A plastic tank with 13 litres of disinfectant, about 15 kg together, stands inside a round robot body. Design what it stands on.

Positions are from the robot's axis, x left and y rear, in mm. Support comes from four posts with M6 studs at (±122, ±122), which continue above. The tank's floor has a radius of 160, but is cut straight at y = −140 and has a groove 88 wide, open to the rear, round the fog pipe. Its round sump, 92 across and 14 deep, hangs below the floor at (44, −48) and should keep the tank from sliding. A vertical 75 mm fog pipe passes at (0, 112).

The body's inner face is at radius 197. Cables run down inside it: a 5 mm one at y = −186 and 4 mm ones at y = 180. Cooling air rises there too, from a fan below to vents above. Spilt disinfectant may reach the part. The robot is made 200 times a year.

The load is about 150 N spread over a span of 244 mm between posts. As a simple strip, that bends with 150 × 244 / 8 = 4,600 N mm. The weakest width, on a cut through both the sump's and the fog pipe's openings, is about 200 mm. In 3 mm sheet this gives some 15 N/mm², far below what 5052 aluminium bears, even if corner support doubles it.

So the shelf is a flat laser-cut sheet, left bare because the alloy stands occasional splashes. Its radius is 188, which leaves 9 mm to the body. Front and back are cut straight at y = ±176, so the cables and the cooling air pass outside it, through gaps up to 21 mm wide.

The sump drops into a 98 mm opening. With 3 mm of play all round, the tank is easy to lower in and still can't wander. The fog pipe gets a 79 mm hole, 2 mm clear all round. Four 6.6 mm holes take the posts' studs.

CAD program (build123d, mm):

```python
"""Tank shelf."""

from build123d import *

def corners(dx, dy, centre=(0, 0)):
    return [(centre[0] + u * dx, centre[1] + v * dy) for u, v in ((-1, -1), (1, -1), (1, 1), (-1, 1))]


CLEAR = {3: 3.4, 4: 4.5, 5: 5.5, 6: 6.6}
MAST_Y = 112
PIPE_D = 75
SHEET_T = 3
COLUMNS = corners(122, 122)
SHELF_R = 188
SHELF_FLAT = 176
SUMP = (46, 14)
SUMP_SPOT = (44, -48)


def sized(d, spots, centre=(0, 0)):
    """Holes of one diameter, as (x, y, d)."""
    return [(centre[0] + x, centre[1] + y, d) for x, y in spots]


def circles(spots):
    return [Face(Wire.make_circle(d / 2, Plane((x, y, 0)))) for x, y, d in spots]


def shelf_outline(y0=-SHELF_FLAT, y1=SHELF_FLAT):
    """Flat at front and back: air and leads pass there."""
    with BuildSketch() as s:
        Circle(SHELF_R)
        with Locations((0, (y0 + y1) / 2)):
            Rectangle(3 * SHELF_R, y1 - y0, mode=Mode.INTERSECT)
    return s.sketch


face = shelf_outline()
thickness = SHEET_T
holes = [*sized(CLEAR[6], COLUMNS), (*SUMP_SPOT, 2 * SUMP[0] + 6), (0, MAST_Y, PIPE_D + 4)]

with BuildPart() as p:
    with BuildSketch():
        add(face)
        if holes:
            add(circles(holes), mode=Mode.SUBTRACT)
    extrude(amount=thickness)

result = p.part
```
